- Lets a toy robot's small roller turn forward and stops it turning back. Each robot has four: 400,000 a year.
- Datum: the axis of a 2.3 mm screw, at the top of the post that it enters.
- Ratchet on the roller: axis 11 behind and 5.35 below; 16 teeth, 3 wide, root radius 5.75, tip radius 6.4. The steep tooth faces look away from the screw as they pass the top. Rolling forward, the top of the wheel moves toward the screw.
- Two cheeks stand 9.8 apart, from 4.8 ahead of the screw to 3 behind.
- Behind the screw there is room for 20.
- It must rest on the teeth under light pressure of its own.
- Load: 7 N from a tooth when the robot is pushed back. It clicks about 80,000 times an hour.
- Floor dust; no oiling.

A pivoted pawl would need a pin and a spring at four places. One strip of PET film, 0.3 thick, is pawl, hinge and spring together. It has no bends and is cut flat on a steel-rule die.

The strip is 9.6 wide and 20.5 long, with a 2.6 hole for the screw. The teeth come up through a window 4.8 wide and 6 long, and a 3 mm bar closes its far end. Rolling forward, the sloping backs of the teeth lift the bar. Rolling back, a steep face pulls on it, so the film is in tension and cannot buckle.

Beside the window two strips of 2.4 × 0.3 carry the load: 7/1.44 = 5 MPa. A tooth lifts the bar about 0.8 over a free length of 10, a strain near 0.4 per cent. Its life is to be tested.

The cheeks leave 0.1 a side and keep the strip square. The window has 0.9 a side beside the teeth. Lying flat, the bar sits about 0.2 into the ratchet, which gives the pressure.

The part in build123d (millimetres):

```python
"""Pawl. Drawn from its screw. Rolling forward, the teeth lift the bar behind its window; rolling back, they pull on it."""

import math
from build123d import *

DRAFT = 1
RATCHET_R = (5.75, 6.4)
RATCHET_SET = 15
PAWL = (9.6, 0.3)
PAWL_HOLE = 2.6
PAWL_SCREW_Y = -11
PAWL_WINDOW = 4.8
TOP = Plane.XY
CUT = Mode.SUBTRACT


def tan(degrees):
    return math.tan(math.radians(degrees))


def rect(u0, u1, v0, v1, r=0):
    return [(u0, v0, r), (u1, v0, r), (u1, v1, r), (u0, v1, r)]


def contour(points, grow=0.0):
    """A closed wire through corners (u, v) or (u, v, radius), moved outward by grow."""
    at = [Vector(p[0], p[1]) for p in points]
    turn = math.copysign(1, sum(a.cross(b).Z for a, b in zip(at, at[1:] + at[:1])))
    corners = []
    for k, p in enumerate(at):
        a, b = (p - at[k - 1]).normalized(), (at[(k + 1) % len(at)] - p).normalized()
        p += Vector(a.Y + b.Y, -a.X - b.X) * (turn * grow / (1 + a.dot(b)))
        if len(points[k]) < 3 or not points[k][2]:
            corners.append((p,))
            continue
        r = max(points[k][2] + grow * math.copysign(1, turn * a.cross(b).Z), 0.1)
        half = math.acos(a.dot(b)) / 2
        corners.append((p - a * r * math.tan(half), p + (b - a).normalized() * r * (1 / math.cos(half) - 1), p + b * r * math.tan(half)))
    edges = []
    for this, following in zip(corners, corners[1:] + corners[:1]):
        if len(this) > 1:
            edges.append(Edge.make_three_point_arc(*this))
        edges.append(Edge.make_line(this[-1], following[0]))
    return Wire(edges)


def prism(at, points, start, end, draft=DRAFT, grow=0.0):
    """The outline drawn from start to end along the plane's normal; it narrows on the way, or widens if draft is negative."""
    first = at.offset(start) * contour(points, grow)
    if not draft:
        return Solid.extrude(Face(first), at.z_dir * (end - start))
    return Solid.make_loft([first, at.offset(end) * contour(points, grow - abs(end - start) * tan(draft))], ruled=True)


def pawl_outlines():
    """The strip, and its window."""
    half, window, catch = PAWL[0] / 2, PAWL_WINDOW / 2, RATCHET_R[1] * math.sin(math.radians(RATCHET_SET)) + 0.05 - PAWL_SCREW_Y
    return rect(-half, half, -half, catch + 3, 1), rect(-window, window, catch - 6, catch, 0.2)


strip, window = pawl_outlines()
with BuildPart() as pawl:
    add(prism(TOP, strip, 0, PAWL[1], 0))
    add(prism(TOP, window, -1, 1, 0), mode=CUT)
    Cylinder(PAWL_HOLE / 2, 2, mode=CUT)

result = pawl.part
```
